A robot's claw has two fingers that must open and close as mirror images, though only one is driven. A pair of these parts links them.

- The fingers turn on parallel 6 mm shafts, 21 mm apart, through 23° each.
- Each part lies on its finger's lever, a flat tongue 14 mm wide that starts 7 mm behind the shaft and runs forward. Ahead of the shaft, a set screw runs inside the tongue.
- Between tongue and lid there is 5.5 mm of height. Around each shaft a 12.5 mm radius is free, except towards the other one, and straight ahead, where a fillet starts to rise from the tongue at 11.5 mm.
- If the undriven finger jams, 1.5 N m passes from one to the other.
- Lost motion shows at the fingertips, so it must be small, also between part and lever.
- Indoors, light grease, 20 a year.

Equal and opposite motion at 21 mm centres means two equal spur gears of 21 mm pitch diameter. Module 1 gives 21 teeth. Only a few teeth ever work, but a full gear can be hobbed on a plain turned blank, and a sector would need more cutting.

With one finger jammed the tooth force is 1.5 / 0.0105 = 143 N. On a 5 mm face that is about 90 MPa at the tooth's root, which free-cutting brass carries, and it runs well with little grease. The 5 mm also leaves 0.5 mm under the lid. To keep backlash small, each gear's teeth are thinned by only 0.05 mm.

Two 3 mm dowels fix the gear to its lever without play. They sit behind the shaft, 8.6 mm apart, clear of the set screw, with 1.6 mm of brass to the bore and 1.7 mm to the tooth roots. Their 2.98 mm holes are reamed through gear and lever together.

The part in FreeCAD (millimetres):

```python
"""Claw gear."""

import FreeCAD as App
import Part
from FreeCAD import Vector
from math import acos, cos, radians, sin, tan

DOWEL_TIGHT = 2.98
D_PLAY = 0.04  # the round bore over its shaft
LEAD_IN = 0.3  # chamfer at the mouth of a bore or seat, and on a shaft's end
MODULE = 1
TEETH = 21
GEAR_T = 5
BACKLASH = 0.05
CLAW_SHAFT = 6
GEAR_DOWELS = [(-4.3, s * 4.3) for s in (-1, 1)]  # from the pivot, along the lever


def polar(r, angle):
    return Vector(r * cos(radians(angle)), r * sin(radians(angle)), 0)


def sized(points, d):
    return [(x, y, d) for x, y in points]


def with_lead_ins(piece, holes, top):
    """Chamfers holes (x, y, d) in the face z = top."""
    for x, y, d in holes:
        piece = piece.cut(Part.makeCone(d / 2 - LEAD_IN, d / 2 + LEAD_IN, 2 * LEAD_IN, Vector(x, y, top - 2 * LEAD_IN)))
    return piece


GEAR_HOLES = [(y, -x) for x, y in GEAR_DOWELS]  # a gear lies a quarter turn round on its lever

pitch_r = MODULE * TEETH / 2
base_r, tip_r, root_r = pitch_r * cos(radians(20)), pitch_r + MODULE, pitch_r - 1.25 * MODULE


def half_angle(r):
    involute = lambda a: tan(a) - a
    return 90 / TEETH + (involute(radians(20)) - involute(acos(base_r / r)) - BACKLASH / 2 / pitch_r) / radians(1)


def line(start, end):
    return Part.LineSegment(start, end).toShape()


def spline(points):
    curve = Part.BSplineCurve()
    curve.interpolate(points)
    return curve.toShape()


radii = [base_r + (tip_r - base_r) * k / 4 for k in range(5)]
edges = []
for k in range(TEETH):
    at, foot = k * 360 / TEETH, half_angle(base_r)
    edges += [
        line(polar(root_r, at - foot), polar(base_r, at - foot)),
        spline([polar(r, at - half_angle(r)) for r in radii]),
        line(polar(tip_r, at - half_angle(tip_r)), polar(tip_r, at + half_angle(tip_r))),
        spline([polar(r, at + half_angle(r)) for r in radii[::-1]]),
        line(polar(base_r, at + foot), polar(root_r, at + foot)),
        line(polar(root_r, at + foot), polar(root_r, at + 360 / TEETH - foot)),
    ]
gear = Part.Face(Part.Wire(edges)).extrude(Vector(0, 0, GEAR_T))

holes = [(0, 0, CLAW_SHAFT + D_PLAY)] + sized(GEAR_HOLES, DOWEL_TIGHT)
for x, y, d in holes:
    gear = gear.cut(Part.makeCylinder(d / 2, GEAR_T + 2, Vector(x, y, -1)))

result = with_lead_ins(gear, holes, GEAR_T)
Part.show(result)
```
